The nozzle at the tip of a MIG torch guides the shielding gas round the wire, and is taken off by hand for cleaning. Measure forward from the shoulder it seats on, which is 22 mm across. An M20 x 1 male thread runs from 2 to 8 mm. A loose ceramic sleeve with a head 18.4 mm across ends at 11.9 mm, and the nozzle must keep it in.

On the axis stands the live gas diffuser, 11 mm across up to 13 mm, and in it the live contact tip, 8 mm across up to 25 mm, then tapering to its end at 31 mm. The nozzle must touch neither, and should end level with the tip. It works close to the arc, in spatter, and has to reach into corners. A crash may push the mouth sideways with 150 N. 1,200 are needed a year for new torches.

Heat is the main load, so the nozzle is copper, turned from bar. It screws down until its end face meets the shoulder, and through that ring and the thread the heat flows back into the torch.

It is 31 mm long, which brings the mouth level with the contact tip. Ahead of the thread a small ledge, at 12 mm, stops the ceramic sleeve with 0.1 mm of play, so the sleeve is held but never squeezed.

From the ledge the bore narrows from 17 to 15 mm, which gathers the gas. Beside the full width of the tip there are still about 3.8 mm all round, room for some spatter before it bridges. The gap is tightest at the ledge, 3 mm from the diffuser. Outside, 24 mm tapers to 19 at the mouth to get into corners, with a 2 mm wall left there. A 150 N push bends the threaded end with 150 × 31 / 703 = 6.6 MPa, which soft copper bears.

The part in CadQuery (millimetres):

```python
"""Gas nozzle. Z runs toward the mouth; the shoulder lies at z = 4, so heights here are 4 mm more than those measured from it."""

import math

import cadquery as cq

LEAD = 0.5
NOZZLE = 12
NOZZLE_FROM = 4
NOZZLE_TO = 35
NOZZLE_THREAD = 20
NOZZLE_THREAD_TO, NOZZLE_LEDGE = 12, (8.5, 16)
ROUNDING = 20

thread, tapped = NOZZLE_THREAD / 2, NOZZLE_THREAD_TO + 1

# The rounding between the cylinder and the taper toward the mouth
bend = NOZZLE_TO - 14
taper = math.atan2(2.5, NOZZLE_TO - bend)
tangent = ROUNDING * math.tan(taper / 2)

result = (
    cq.Workplane("XZ")
    .moveTo(*NOZZLE_LEDGE)
    .lineTo(thread - 0.5, NOZZLE_LEDGE[1])
    .lineTo(thread - 0.5, tapped)
    .lineTo(thread, tapped)
    .lineTo(thread, NOZZLE_FROM)
    .lineTo(NOZZLE - LEAD, NOZZLE_FROM)
    .lineTo(NOZZLE, NOZZLE_FROM + LEAD)
    .lineTo(NOZZLE, bend - tangent)
    .tangentArcPoint(
        (NOZZLE - tangent * math.sin(taper), bend + tangent * math.cos(taper)),
        relative=False,
    )
    .lineTo(NOZZLE - 2.5, NOZZLE_TO)
    .lineTo(NOZZLE - 4.5, NOZZLE_TO)
    .close()
    .revolve(360, (0, 0), (0, 1))
)
```
